A case is held shut by long screws from below, so that none show. This part hangs from each corner of the top plate, finds the post beneath and gives the screw something to pull on.

Heights are from the joint between top plate and post.

- Above: the top plate has a blind M8 thread, 8.5 deep.
- Below: the post has a plain bore of 12 mm on the same axis.
- An M6 screw comes up the bore; its tip ends 35.5 below the joint. Nobody can see it enter.
- The case's panels stand 2.3 above the joint and fit narrow grooves in the top. The top must be guided by its corners before these meet.
- The screw must be the first thing to yield if it is overtightened. In lifting, each corner carries 135 N.
- It stays in the top for good, and is fitted with a spanner.
- Production: 480 a year.

The screw ends 35.5 below the joint, so the part has to reach down to it. At 46 long it takes 10.5 of the screw, and it is deep in the post's bore long before the panels meet their grooves.

It is turned from 10 mm hexagon bar in 303, which cuts cleanly. The bar's own flats then serve as the spanner's grip.

- **Hexagon, left for the upper 8:** 11.55 across corners in a bore of 12, so it centres the top within about 0.2.
- **Below it, turned to 9.4:** this part has 1.3 of play all round and enters easily even when the top is held askew. A taper leads from one to the other.
- **Lower end:** a cone 8 wide at its mouth leads the unseen screw into the M6 thread, if the screw's tip, 4.8 wide, comes within 1.6 of the middle. A screw that leans on the bore's wall is 3 off and stops against the rim. The fitter then rocks its head from side to side, pressing lightly, until the tip drops into the cone.
- **Stud M8:** an undercut of 6.4 lets the shoulder seat flat. Its section is π/4 × 6.4² = 32 mm², against 20 mm² in the M6 screw. In cold-drawn bar of at least 350 MPa it bears 11 kN, so an A2-70 screw yields first, at 9 kN.

CAD program (CadQuery, mm):

```python
"""Top dowel. The tie screw draws it down into the post. Origin: its shoulder on the top."""

import math
import cadquery as cq

PITCH = {3: 0.5, 4: 0.7, 5: 0.8, 6: 1, 8: 1.25}
DOWEL_AF, DOWEL_HEX, DOWEL_L, DOWEL_STUD, DOWEL_THREAD = 10, 8, 46, 7, 13  # they lead the top into the posts before its grooves reach the panels


def tap(body, point, m, depth):
    """Blind threads; the core hole runs two pitches deeper."""
    pitch = PITCH[m]
    thread = cq.Workplane("XY", origin=point).circle(m / 2).extrude(depth)
    core = cq.Workplane("XY", origin=point).circle((m - pitch) / 2).extrude(depth + 2 * pitch)
    return body.cut(thread).cut(core)


tip = DOWEL_AF / 2 - 0.3
profile = (
    cq.Workplane("XZ")
    .polyline([
        (0, DOWEL_STUD), (3.2, DOWEL_STUD), (4, DOWEL_STUD - 0.8), (4, 1.5), (3.2, 1.5), (3.2, 0),
        (tip + 1.5, 0), (tip + 1.5, -DOWEL_HEX), (tip, -3 - DOWEL_HEX),
        (tip, -DOWEL_L), (4, -DOWEL_L), (0, 4 - DOWEL_L),
    ])
    .close()
    .revolve(360, (0, 0, 0), (0, 1, 0))
)
dowel = (
    cq.Workplane("XY", origin=(0, 0, -DOWEL_L))
    .polygon(6, DOWEL_AF / math.cos(math.pi / 6))
    .extrude(DOWEL_L + DOWEL_STUD)
    .intersect(profile)
)
dowel = tap(dowel, (0, 0, -DOWEL_L), 6, DOWEL_THREAD)

result = dowel
```
